- Closes a welded steel hydraulic tank and hangs it between two chassis side plates.
- Datum: middle of the tank's rear top edge; x forward, y left, z up.
- Tank outline: 436 mm wide as far forward as x = 218, then tapering to 288 mm at x = 348. Walls 3 mm.
- Chassis plates: inner faces at y = ±240, with M10 bolts at x = 50 and 130, z = 52.
- Through the lid, welded in: two 20 mm bosses at (60, -140) and (230, -140) for a valve block; two 48 mm bosses at (155, 150) and (62, 165) for return filter and filler; a 42.4 mm suction pipe at (295, 15).
- Above the middle, y = ±60, a pump's underside is at z = 24 and can drop 9.5 mm.
- Load: 45 kg with oil and fittings; allow three times that for jolts.
- 150 a year.

Under the pumps only 24 - 9.5 = 14.5 mm are free, so ribs or a hanger over the top are out. I let the lid itself carry: one 6 mm S235 plate, with its sides folded up into flanges that take the four M10 bolts. The pumps keep 8.5 mm at their lowest.

With jolts the load is 1.3 kN over the 476 mm between the flanges, about 77 N m. The section through the suction hole is some 310 mm wide, which gives about 40 MPa.

The flanges' outer faces are 476 mm apart. That leaves 2 mm to the chassis on each side, so the tank drops in freely, and a standard M10 washer packs each gap. They end at x = 160. Ahead of that the lid follows the tank's outline and stands 4 mm out all round, as a ledge for a fillet weld.

The openings for bosses and pipe are 0.4 mm over size. Everything is laser-cut flat before the two bends.

CAD program (CadQuery, mm):

```python
"""Oil tank lid. Its two flanges hang the tank between the chassis sides, packed out with a washer at each bolt.

Drawn in the machine's place: the brief's datum is at (980, 0, 320) here, with the same axes."""

import cadquery as cq

CLEAR = {4: 4.5, 6: 6.6, 8: 9, 10: 11, 12: 13.5, 14: 15.5, 16: 17.5, 20: 22}  # clearance holes
WASHER = {6: (6.4, 12, 1.6), 10: (10.5, 20, 2), 16: (17, 30, 3)}  # ISO 7089: bore, outside, thickness

TUB_Y = 240
OIL_X = (980, 1328)
OIL_Y = 218
OIL_Z = (136, 320)
LID_T = 6
BEND_R = 8  # inside radius
FLANGE_END = 1140
OIL_PLAN = [
    (OIL_X[0], -OIL_Y), (1198, -OIL_Y), (OIL_X[1], -144),
    (OIL_X[1], 144), (1198, OIL_Y), (OIL_X[0], OIL_Y),
]
OIL_LEDGE = 4
OIL_BOLTS, OIL_BOLT_Z = (1030, 1110), 372
VALVE = (1125, -140)
VALVE_BOSS = (20, 24)
VALVE_BOLTS = (-85, 85)
RETURN_FILTER = (1135, 150)
OIL_FILLER = (1042, 165)
FILTER_BOSS = (48, 18)
SUCTION = (1275, 15)
SUCTION_D = 42.4

y, top = TUB_Y - WASHER[10][2], OIL_BOLT_Z + 22
x0 = OIL_X[0] - OIL_LEDGE
length = OIL_X[1] - OIL_X[0] + 2 * OIL_LEDGE
height = top - OIL_Z[1]

# the bent sheet, a channel along x
inside = (
    cq.Workplane("XY", origin=(x0, 0, OIL_Z[1] + LID_T))
    .box(length, 2 * (y - LID_T), height - LID_T, centered=(False, True, False))
    .edges("|X and <Z").fillet(BEND_R)
)
lid = (
    cq.Workplane("XY", origin=(x0, 0, OIL_Z[1]))
    .box(length, 2 * y, height, centered=(False, True, False))
    .edges("|X and <Z").fillet(BEND_R + LID_T)
    .cut(inside)
)

# floor and lid stand out from the wall, for a fillet weld
flanges = (
    cq.Workplane("XY", origin=(x0, 0, OIL_Z[1]))
    .box(FLANGE_END - x0, 2 * TUB_Y, height, centered=(False, True, False))
)
rim = OIL_Y + OIL_LEDGE
plan = (
    cq.Workplane("XY", origin=(0, 0, OIL_Z[1]))
    .polyline(OIL_PLAN).close()
    .offset2D(OIL_LEDGE, "intersection")
    .extrude(height)
    .union(flanges)
    .edges("|Z")
    .edges(cq.selectors.BoxSelector((FLANGE_END - 1, -rim - 1, OIL_Z[1]), (FLANGE_END + 1, rim + 1, top)))
    .fillet(1)
)
lid = lid.intersect(plan)

# bolt holes through both flanges
lid = lid.cut(
    cq.Workplane("XZ")
    .pushPoints([(x, OIL_BOLT_Z) for x in OIL_BOLTS])
    .circle(CLEAR[10] / 2)
    .extrude(TUB_Y, both=True)
)

# holes for the bosses and the suction pipe
for points, d in (
    ([(VALVE[0] + u, VALVE[1]) for u in VALVE_BOLTS], VALVE_BOSS[0]),
    ([RETURN_FILTER, OIL_FILLER], FILTER_BOSS[0]),
    ([SUCTION], SUCTION_D),
):
    lid = lid.cut(
        cq.Workplane("XY", origin=(0, 0, OIL_Z[1]))
        .pushPoints(points)
        .circle((d + 0.4) / 2)
        .extrude(LID_T)
    )

result = lid
```
